One thousand hollow shafts a year are needed to carry a servo motor's magnets and drive a strain wave gear at up to 2,020 rpm and about 6 N m. Positions run from the rear face of the front bearing, positive to the rear. Two 40 × 52 × 7 bearings lie at -7 to 0 and 41.8 to 48.8 mm; the front one takes about 271 N of gear thrust both ways. The gear's cam hub (38 mm bore, 35.5 mm across two flats) lies at -45.65 to -18, and the magnet ring (50 mm bore) at 7.5 to 34.5. A brake disc and an encoder ring (34 mm bore, 32 mm flats) share the tail from 52.5 mm, the ring standing on the shaft's end at 71 mm. Lip seals run on 30 mm at -55.5 to -51.5 and on 40 mm at -13.5 to -9.5. A 22 mm tube, which turns only with the joint's output, passes through.

Stiffness and fits size this shaft, not strength: at 6 N m the groove by the front bearing sees under 1 MPa. I use C45, turned and with milled flats, because it can be hardened for the seal lip and ground for the bearings.

The 25 mm bore leaves 1.5 mm round the tube. Diameters step down from the 53 mm magnet shoulder toward both ends, so every ring slides on from its own side. The journals are 40.01 mm, a light press.

A 43 mm shoulder and a retaining ring hold the front bearing, so it takes thrust both ways. The cam hub is pressed on 38.04 mm against a shoulder and kept by a second ring; flats carry its torque. The tail's length is banded to 0.03 mm, since the encoder's reading gap depends on it.

The model, in build123d:

```python
"""Large rotor shaft. The brief's zero, the rear face of the front bearing, lies at z = 59.5; z grows to the rear."""

import math
from functools import cache
from types import SimpleNamespace
from build123d import *

FIT = 0.04  # comes off the shaft of a spigot, a pilot or a bonded seat
FLAT_FIT = 0.1
JOURNAL = 0.01
HUB_PRESS = 0.037
EDGE = 0.5  # lead-in chamfer
BOARD_T = 1.6
CAP_WELL = 8.4
BEARING_W = 7
SHAFT_SEAL_W = 4
RING_ROOM, RING_PLAY, GROOVE_PLAY = 2.5, 0.03, 0.1  # between shaft seal and front bearing; of that bearing behind its retaining ring; of a ring in its groove
SPRING_GAP = 1.2
ENCODER_H = 10
CARRIER_T = 5
BOARD_GAP = 5
SHAFT_TAIL = 3.5


class Sizes(SimpleNamespace):
    """A named set of sizes."""
    __hash__ = object.__hash__


def joint_sizes(**given):
    """One size of joint. Its z runs along the axis, from the housing's rim at the output to the cap at the rear."""
    j = Sizes(**given)
    j.spline_end = j.spline_z + j.spline_w
    j.race_z, j.race_d = j.spline_end + 1, j.spline_d + 2
    j.gear_end = j.spline_z + j.gear_l
    j.brim_z = j.gear_end - j.brim_t
    j.can_z = j.gear_end + j.plate_t
    j.shoulder = j.can_z + j.can_flange
    j.plate_end = j.can_z + 3.5
    j.stack_z = j.plate_end + 1.5 + j.winding
    j.stack_end = j.stack_z + j.stack
    j.can_floor = j.stack_end + j.winding + 1.5
    j.can_end = j.can_floor + BEARING_W + 2.5
    j.spring_seat = j.can_end - 1.5
    j.back_bearing_z = j.spring_seat - SPRING_GAP - BEARING_W
    j.brake_end = j.can_end + j.brake_l
    j.carrier_top, j.skirt_d = j.brake_end + ENCODER_H + CARRIER_T, j.carrier_d - 6
    j.tube_shoulder = j.spline_z - SHAFT_SEAL_W - 1
    j.web_z = j.tube_shoulder - 6
    j.board_z = j.carrier_top + BOARD_GAP
    j.top = j.board_z + BOARD_T + j.rear.cap_post + CAP_WELL
    j.mouth = j.cap = j
    return j


ARM_REAR = Sizes(name="Arm", post_circle=68, cap_post=35, board_d=92, tail_d=34, shaft_bore=25, nose_seal=(30, 37), tube_d=22, tube_bore=17, tube_end=20,
                 tail_bearing="6704", tail_bearing_d=27, encoder_d=56, head_circle=44, window=26, pad=(46, 9, -15, 15), phases="UWV", feeds=4)
LARGE = joint_sizes(
    name="Large", d=152, hub=87, reach=106, root=(148, 148), blend=6, ring_w=10.5, cap_h=51, slant=21, crown=133, panel=98,
    wall=5, dam=81, spigot_d=116, spigot_l=14, land=12, collar_d=122, seal_w=7, radial=(4, 12), radial_z=6, lip=3, skip=1, flange_screw=(5, 40),
    gear=32, gear_d=142, gear_l=42, gear_circle=132, gear_screw=(5, 50), tie_screw=(4, 35), brim_t=3.5,
    spline_z=8, spline_w=14, spline_d=110, spline_circle=100, flex_d=81, plate_t=6, can_flange=8, can_d=121, carrier_d=119,
    stator_d=115, rotor_d=74, rotor_bore=50, stack=25, winding=7, lead_r=45, lead_hole=9, shaft_d=40, bearing="6808",
    brake_d=104, brake_l=16, rear=ARM_REAR, motor_nm=4, brake_nm=4, rated=281, peak=433, speed=120,
    cam_seat=(38, 35.5), cam_ring=(36, 1.85, 3, 3.2), bearing_ring=(37.5, 1.85, 3.2), spring=(4, 0.55), carrier_circle=96,
    flange_metal="steel C45", gear_g=2940, stator_g=1000, rotor_g=400, brake_g=650)


def chamfered(points):
    """Corners (diameter, z) of a turned outline; a third number chamfers that corner."""
    out = []
    for k, (d, z, *size) in enumerate(points):
        if not size:
            out.append((d, z))
        for near in (points[k - 1], points[(k + 1) % len(points)]) if size else ():
            share = size[0] / math.hypot((near[0] - d) / 2, near[1] - z)
            out.append((d + (near[0] - d) * share, z + (near[1] - z) * share))
    return list(dict.fromkeys(out))


def half_section(points, plane=Plane.XZ):
    with BuildSketch(plane) as sketch:
        with BuildLine():
            Polyline([(d / 2, z) for d, z in chamfered(points)], close=True)
        make_face()
    return sketch.sketch


def sleeve(bore, d, z0, z1, edge=0.3):
    return [(*corner, edge) if edge else corner for corner in ((bore, z0), (d, z0), (d, z1), (bore, z1))]


ON_FLOOR = (Align.CENTER, Align.CENTER, Align.MIN)


def front_bearing_z(j):
    return j.plate_end - BEARING_W


def shaft_seal_z(j):
    return front_bearing_z(j) - RING_ROOM - SHAFT_SEAL_W


def shaft_flats(j):
    """Across flats, diameter, from and to: for the wave generator, and for brake disc and encoder ring."""
    return [(j.cam_seat[1], j.cam_seat[0], j.spline_z + 1, shaft_seal_z(j) - 4.5), (j.rear.tail_d - 2, j.rear.tail_d, j.can_end + 1, j.brake_end + SHAFT_TAIL)]


def cam_groove(j):
    """Diameter, from and to of the groove whose ring keeps the wave generator against the shaft's shoulder."""
    d, width, margin, _ = j.cam_ring
    start = shaft_flats(j)[0][2] + margin
    return d, start, start + width


def bearing_groove(j):
    """Diameter, from and to of the groove whose ring hands the gear's thrust toward the cap to the front bearing."""
    d, width, _ = j.bearing_ring
    start = front_bearing_z(j) - RING_PLAY - (width - GROOVE_PLAY)
    return d, start, start + width


def rotor_shaft_profile(j):
    (_, nose_d, front, nose), (_, tail_d, tail, end) = shaft_flats(j)
    bore, journal, collar, back = j.rear.shaft_bore, j.shaft_d + JOURNAL, j.shaft_d + 3, j.back_bearing_z
    track, tip, hub = j.rear.nose_seal[0], j.spline_z - SHAFT_SEAL_W, nose_d + HUB_PRESS
    return [(bore, tip), (track, tip, 0.8), (track, front), (hub, front, EDGE), (hub, nose), (journal - 0.1, nose), (journal, nose + 1), (journal, j.plate_end), (collar, j.plate_end),
            (collar, j.stack_z - 2), (j.rotor_bore - FIT, j.stack_z - 2, EDGE), (j.rotor_bore - FIT, j.stack_end + 1), (j.rotor_bore + 3, j.stack_end + 1),
            (j.rotor_bore + 3, j.stack_end + 4), (collar, j.stack_end + 4), (collar, back), (journal, back), (journal, tail - 2, 0.3),
            (tail_d - FIT, tail - 2), (tail_d - FIT, end, 0.3), (bore, end)]


@cache
def make_rotor_shaft(j):
    with BuildPart() as shaft:
        revolve(half_section(rotor_shaft_profile(j)), Axis.Z)
        for root, *span in (cam_groove(j), bearing_groove(j)):
            revolve(half_section(sleeve(root, j.shaft_d + 1, *span, 0)), Axis.Z, mode=Mode.SUBTRACT)
        for across, d, z0, z1 in shaft_flats(j):
            with Locations((0, 0, z0)), GridLocations(0, across - FLAT_FIT + 4, 1, 2):
                Box(d, 4, z1 - z0, align=ON_FLOOR, mode=Mode.SUBTRACT)
    return shaft.part


result = make_rotor_shaft(LARGE)
```
